- Make the steel gate of a small vacuum valve tight on its seat, in one unbroken line.
- Datum: bore axis and valve mid-plane; x up along the stroke, z along the flow.
- Gate rim, lower part: 20.35 mm radius with 15° flanks, free from z = -3.5 to 0.5.
- Gate rim, upper part: an arch of 46.15 mm radius about x = -23.5, from z = 0.5 to 5, turning into the same flanks with corners of 2.85 mm radius.
- Seat: parallel to the rim, 1.15 mm away when shut. The lower part spans z = -4.5 to 1, the upper part z = 1 to 5.5; the flanks above the arch are unbroken.
- The gate closes in the -x direction with 535 N, part of which friction uses up. Pressure can then shift it 0.5 mm either way along z.
- 2 bar absolute from either side, 1e-10 mbar, 200 °C, no grease.
- 40,000 strokes between services; 500 pieces a year.

With 535 N for the whole loop, the seal must be soft and touch along a narrow line. I chose a half-round FKM bead standing 1.5 mm off the gate. The 1.15 mm gap squeezes it by 0.35/1.5 = 23%, which I estimate at 400 N, still to be tested. FKM also stands the 200 °C bake.

- **Path:** the bead follows the lower rim at z = -1.4 and the arch at z = 3. Shifted by 0.5 mm either way, it still lies on the seat: the lower line stays within z = -3.4 to 0.6, the upper within 1.0 to 5.0.
- **Crossing:** on each flank it turns from one level to the other in a half circle of 2.2 mm radius. That is more than the bead's 1.5 mm, so it doesn't fold into itself.
- **Moulding:** it is transfer-moulded onto the gate, which needs no groove to trap gas. Two slides free the turns. They part beside the crest, so no flash crosses the sealing line.

CAD program (FreeCAD, mm):

```python
"""Gate seal. One closed half-round bead, drawn unsqueezed: round the blade, across each flank, along the arch."""

from math import degrees, sqrt

import FreeCAD as App
import Part
from FreeCAD import Vector

SEAT_R = 21.5
FLANK = 15
ARCH_R = 45
CORNER_R = 4
BEAD_R, GAP, BEAD_LOW, BEAD_HIGH = 1.5, 1.15, -1.4, 3  # 60 Shore A; 400 N squeeze it by 23 %

X, Y, Z = Vector(1, 0, 0), Vector(0, 1, 0), Vector(0, 0, 1)


def turned(v, angle):
    return App.Rotation(Z, angle).multVec(v)


def bead_turn():
    """Where the corner of the arch meets the gate's flank."""
    arch = turned(Vector(SEAT_R - ARCH_R, 0, 0), -FLANK)
    x = arch.x + sqrt((ARCH_R + CORNER_R) ** 2 - (SEAT_R - CORNER_R - arch.y) ** 2)
    return turned(Vector(x, SEAT_R - GAP, 0), FLANK)


def half_round(at, outward):
    """The bead's section: its flat stands upright on the gate, its round side faces outward."""
    top, bottom = at + Z * BEAD_R, at - Z * BEAD_R
    arc = Part.Arc(top, at + outward * BEAD_R, bottom).toShape()
    flat = Part.LineSegment(bottom, top).toShape()
    return Part.Face(Part.Wire([arc, flat]))


out = turned(Y, FLANK)
low, high, arch = Vector(0, 0, BEAD_LOW), Vector(0, 0, BEAD_HIGH), Vector(SEAT_R - ARCH_R, 0, 0)
bottom, foot, turn = Vector(GAP - SEAT_R, 0, 0), out * (SEAT_R - GAP), bead_turn()
corner = turn - out * (CORNER_R - GAP)
to_corner = (corner - arch).normalize()
spring = arch + to_corner * (ARCH_R + GAP)

blade_bead = half_round(bottom + low, -X).revolve(Vector(0, 0, 0), -Z, 90 - FLANK)
flank_bead = half_round(foot + low, out).extrude(turn - foot)
turn_bead = half_round(turn + low, out).revolve(turn + (low + high) * 0.5, -out, 180)
corner_bead = half_round(turn + high, out).revolve(corner + high, Z, degrees(out.getAngle(-to_corner)))
arch_bead = half_round(spring + high, -to_corner).revolve(arch + high, -Z, degrees(to_corner.getAngle(X)))

half = blade_bead.multiFuse([flank_bead, turn_bead, corner_bead, arch_bead])
result = half.fuse(half.mirror(Vector(0, 0, 0), Y)).removeSplitter()
Part.show(result)
```
